Above a stack of turning leaves in a hand gauge, a coil spring round the pivot pin pushes up on the tool's upper arm; this part passes the spring's thrust down to the 8 mm washer on top of the stack, hides the spring and stops the arm when the tool is gripped hard. From the washer's face, the 11 mm wide arm is 4.55 mm up, though tolerances can take 0.54 mm of that; the pin is 3.4 mm in diameter, and the spring is 5 mm outside, 7.2 mm long when free and 3.6 mm solid, with a rate of 4.4 N/mm. The spring must give about 13 N and never close solid, the stop must bear 70 N, and 10,000 pieces a year are needed for use in the hand.

A cup, open at the top, does all three jobs in one piece: its floor carries the spring, its wall hides it and its rim stops the arm.

The height is 4 mm. The rim then stands 0.55 mm below the arm, just more than the tolerances can use up. The 0.35 mm floor leaves the spring 4.2 mm long, compressed by 3 mm, for 13 N. When the arm meets the rim the spring is still 3.65 mm long, only 0.05 mm short of solid, so the cup's depth must be held closely.

The outside diameter matches the washer's 8 mm. The heel's 1.2 mm radius helps the draw and leaves a flat floor 5.6 mm across, enough for the 5 mm spring. A round 3.5 mm hole clears the pin.

Stainless 304 draws well and needs no coating. The depth is half the diameter, so one stroke forms the cup, which is then trimmed, pierced and tumbled. Under 70 N the wall carries about 8 MPa.

The model, in FreeCAD:

```python
"""Spacer. Stands on the top washer and hides the spring; under a hard pinch its rim stops the upper arm."""

import FreeCAD as App
import Part
from FreeCAD import Vector

SPACER_D, SPACER_R = 8, 1.2
SPACER_H, SPACER_T = 4, 0.35  # a cup round the spring; its rim stays 0.55 under the upper arm, for the stack's tolerance
PIVOT_HOLE = 3.5  # round, in the leaves and the spacer


def round_bottomed(radius, z, fillet):
    """A cylinder from z up to the rim, its bottom edge rounded."""
    body = Part.makeCylinder(radius, SPACER_H - z, Vector(0, 0, z))
    bottom = min(body.Edges, key=lambda e: e.BoundBox.ZMax)
    return body.makeFillet(fillet, [bottom])


outside = round_bottomed(SPACER_D / 2, 0, SPACER_R)
inside = round_bottomed(SPACER_D / 2 - SPACER_T, SPACER_T, SPACER_R - SPACER_T)
hole = Part.makeCylinder(PIVOT_HOLE / 2, SPACER_H, Vector(0, 0, -1))

spacer = outside.cut(inside).cut(hole)

result = spacer
Part.show(result)
```
